Part: the driven ring of a window robot's wiping pad. It turns round a fixed hub and carries a cloth holder, changed by hand. Radii are from the pad's axis, z from the glass, in mm.

- Hub: greased barrel, radius 32, above a lip at z 8.1.
- Pinion: module 1, 10 teeth, 20°, shift +0.4, axis at radius 34, z 16.3 to 21.7. Reduction 7.8.
- Float: 0.7 down to the lip, 0.8 up to a glide ring (radius 40.4 to 43.6, z 21.5).
- Felt seal: radius 48 to 52, presses down at z 16.6 with 5 N.
- Holder: bore radius 34.75, with a bead to 34.1 at z 10.7 to 11.1; 36 pointed dogs, 1.4 wide, radius 36 to 40.4, up to z 12.4, their ends sunk in two round walls that leave radius 36.6 to 39.8 free and rise to z 13.1; seat ring at radius 50, z 14.9. It snaps on in any position.
- Torque: 0.48 N m, 2.1 when stalled.
- Wet. 200,000 a year.

The ring is bearing, gear and snap in one, so it is moulded in acetal, which slides on the greased barrel without a bush. The bore leaves 0.25 mm all round.

A reduction of 7.8 gives 78 inner teeth. They stand from z 15.2 to 20.7, so 3.7 mm still mesh at the bottom of the float. Stalled, one tooth takes 2.1 N m / 39 mm = 54 N, about 30 MPa.

A flange out to radius 52.3 has the felt on top and the holder's seat right below, so the seal's push also closes that joint.

Six pointed lugs, 4.6 mm wide, find their way between the dogs. Between them, six spring arms about 10.6 mm long thin from 1.3 to 0.9 mm. Their barbs reach radius 34.6, 0.5 mm past the bead, and the arms have room to swing in before the barrel. Windows in the web above the arms let the upper mould half form them without slides.

The part in CadQuery (millimetres):

```python
"""Pad carrier. Turns and floats on the hub's greased barrel; its inner teeth take the drive and its lugs pass it to the cloth holder"""

import math
import cadquery as cq

THIN = 1.6  # ribs and the walls of small mouldings
DEEP_DRAFT = 0.6  # tall ribs, bosses and bores
BASE_Z = 22
HUB_Z = 6.5
BARREL_R = 32
HUB_FLOOR = HUB_Z + THIN
WORM_M = 0.6
WORM_D = 7.2
PAD_WORMWHEEL_Z = 36
RING_M, PAD_PINION_Z, RING_Z = 1, 10, 78
SHIFT = 0.4
PRESSURE_ANGLE = 20
BACKLASH = 0.12
WORM_Y = 13.5
SHAFT_Y = WORM_Y + (WORM_D + WORM_M * PAD_WORMWHEEL_Z) / 2
SHAFT_X = -math.sqrt((RING_M * (RING_Z - PAD_PINION_Z) / 2) ** 2 - SHAFT_Y**2)
MESH_ANGLE = math.degrees(math.atan2(SHAFT_Y, SHAFT_X))
FLOAT_DOWN, FLOAT_UP = 0.7, 0.8
SEAL_R1 = 52
SEAL_T = 2
GLIDE_T = 0.5
CUSHION_FITTED = 3.4
CARRIER_BORE_R, CARRIER_R, SNAP_R, WEB_Z, WEB_T, RING_R = 32.25, 34, 34.6, 13.4, 1.8, 43
CARRIER_Z, RING_TOP, SEAL_FACE_Z = HUB_FLOOR + FLOAT_DOWN, BASE_Z - GLIDE_T - FLOAT_UP, BASE_Z - CUSHION_FITTED - SEAL_T
SEAT_Z = SEAL_FACE_Z - 1.7
LUGS, LUG_W, LUG_R0, LUG_R1, LUG_EAVE_Z, LUG_TIP_Z = 6, 4.6, 37, 39.2, 9.4, 6.8
ARM_ARC, ARM_GAP, ARM_T, ARM_TIP_T, ARM_H, BARB_ARC, BARB_HOLD, ARM_WINDOW_R = 18, 2, 1.3, 0.9, 4, 4, 58, 35.4


def tan(degrees):
    return math.tan(math.radians(degrees))


def polar(r, degrees):
    return r * math.cos(math.radians(degrees)), r * math.sin(math.radians(degrees))


def turned(profile, angle=360):
    """A solid of revolution about z from (radius, z) corners."""
    return cq.Workplane("XZ").polyline(profile).close().revolve(angle, (0, 0, 0), (0, 1, 0))


def about_z(body, angle):
    return body.rotate((0, 0, 0), (0, 0, 1), angle)


def sector(profile, start, angle):
    return about_z(turned(profile, angle), start)


def pointed(x0, x1, width, root, eave, tip):
    """A radial lug with straight flanks and a roof that leads it past its mate."""
    lean = abs(eave - root) * tan(DEEP_DRAFT)
    length = x1 - x0
    return (
        cq.Workplane("XY", origin=((x0 + x1) / 2, 0, root))
        .rect(length, width)
        .workplane(offset=eave - root)
        .rect(length - 2 * lean, width - 2 * lean)
        .workplane(offset=tip - eave)
        .rect(length - 2 * (lean + 0.1), 2 * 0.12)
        .loft(ruled=True)
    )


def teeth(plane, module, count, shift=0.0, phase=0.0, thin=BACKLASH / 2, addendum=1.0, dedendum=1.25):
    """An involute gear's outline, with a tooth centred on `phase`; its root lies outside the base circle."""
    pitch, alpha = module * count / 2, math.radians(PRESSURE_ANGLE)
    base, tip, root = pitch * math.cos(alpha), pitch + (addendum + shift) * module, pitch - (dedendum - shift) * module
    width = module * (math.pi / 2 + 2 * shift * math.tan(alpha)) - thin

    def half(r):
        roll = math.acos(min(base / r, 1))
        return math.degrees(width / 2 / pitch + math.tan(alpha) - alpha - math.tan(roll) + roll)

    step = 360 / count
    radii = [root + (tip - root) * (k / 4) ** 1.5 for k in range(5)]
    outline = plane.moveTo(*polar(root, phase - half(root)))
    for middle in (phase + k * step for k in range(count)):
        rising = [polar(r, middle - half(r)) for r in radii]
        falling = [polar(r, middle + half(r)) for r in reversed(radii)]
        outline = (
            outline.spline(rising[1:], includeCurrent=True)
            .threePointArc(polar(tip, middle), falling[0])
            .spline(falling[1:], includeCurrent=True)
            .threePointArc(polar(root, middle + step / 2), polar(root, middle + step - half(root)))
        )
    return outline.close()


ARM_ROOTS = [360 * (k + 0.5) / LUGS - ARM_ARC / 2 for k in range(LUGS)]


def spring_arm(face):
    """It thins from the inside toward its tip, which so has room to swing in before the hub's barrel."""
    outer = [polar(face, ARM_ARC * t) for t in (0, 0.5, 1)]
    inner = [polar(face - ARM_T + (ARM_T - ARM_TIP_T) * t, ARM_ARC * t) for t in (1, 0.5, 0)]
    return (
        cq.Workplane("XY", origin=(0, 0, CARRIER_Z))
        .moveTo(*outer[0])
        .threePointArc(outer[1], outer[2])
        .lineTo(*inner[0])
        .threePointArc(inner[1], inner[2])
        .close()
        .extrude(ARM_H)
    )


web_top = WEB_Z + WEB_T
sleeve = [(CARRIER_BORE_R + 0.3, CARRIER_Z), (CARRIER_R - 0.1, CARRIER_Z), (CARRIER_R + 0.05, WEB_Z)]
face = CARRIER_R - 0.1
barb = [(face, CARRIER_Z), (SNAP_R, CARRIER_Z + 1.2), (SNAP_R, CARRIER_Z + 1.5), (face, CARRIER_Z + 1.5 + (SNAP_R - face) / tan(BARB_HOLD))]
window = [(BARREL_R, CARRIER_Z), (ARM_WINDOW_R, CARRIER_Z), (ARM_WINDOW_R, web_top), (BARREL_R, web_top)]
ring = [(RING_R - 0.1, WEB_Z), (RING_R, SEAT_Z), (SEAL_R1 + 0.3, SEAT_Z), (SEAL_R1 + 0.3, SEAL_FACE_Z), (RING_R + 0.1, SEAL_FACE_Z), (RING_R, RING_TOP)]
bore = [(CARRIER_R + 2, RING_TOP), (CARRIER_R + 2, web_top), (CARRIER_BORE_R - 0.08, web_top), (CARRIER_BORE_R, CARRIER_Z + 0.3)]

# the ring's lower outside corner is rounded
carrier = (
    turned(sleeve + ring + bore)
    .edges("%CIRCLE")
    .filter(lambda e: abs(e.radius() - (RING_R - 0.1)) < 0.001)
    .fillet(1)
)

gear = teeth(cq.Workplane("XY", origin=(0, 0, web_top)), RING_M, RING_Z, SHIFT, MESH_ANGLE, -BACKLASH, 1.2, 0.8)
carrier = carrier.cut(gear.extrude(RING_TOP - web_top))

lug = pointed(LUG_R0, LUG_R1, LUG_W, WEB_Z, LUG_EAVE_Z, LUG_TIP_Z)
for k in range(LUGS):
    carrier = carrier.union(about_z(lug, 360 * k / LUGS))

arm = spring_arm(face)
for root in ARM_ROOTS:
    carrier = (
        carrier.cut(sector(window, root, ARM_ARC + ARM_GAP))
        .union(about_z(arm, root))
        .union(sector(barb, root + ARM_ARC - BARB_ARC, BARB_ARC))
    )

result = carrier
```
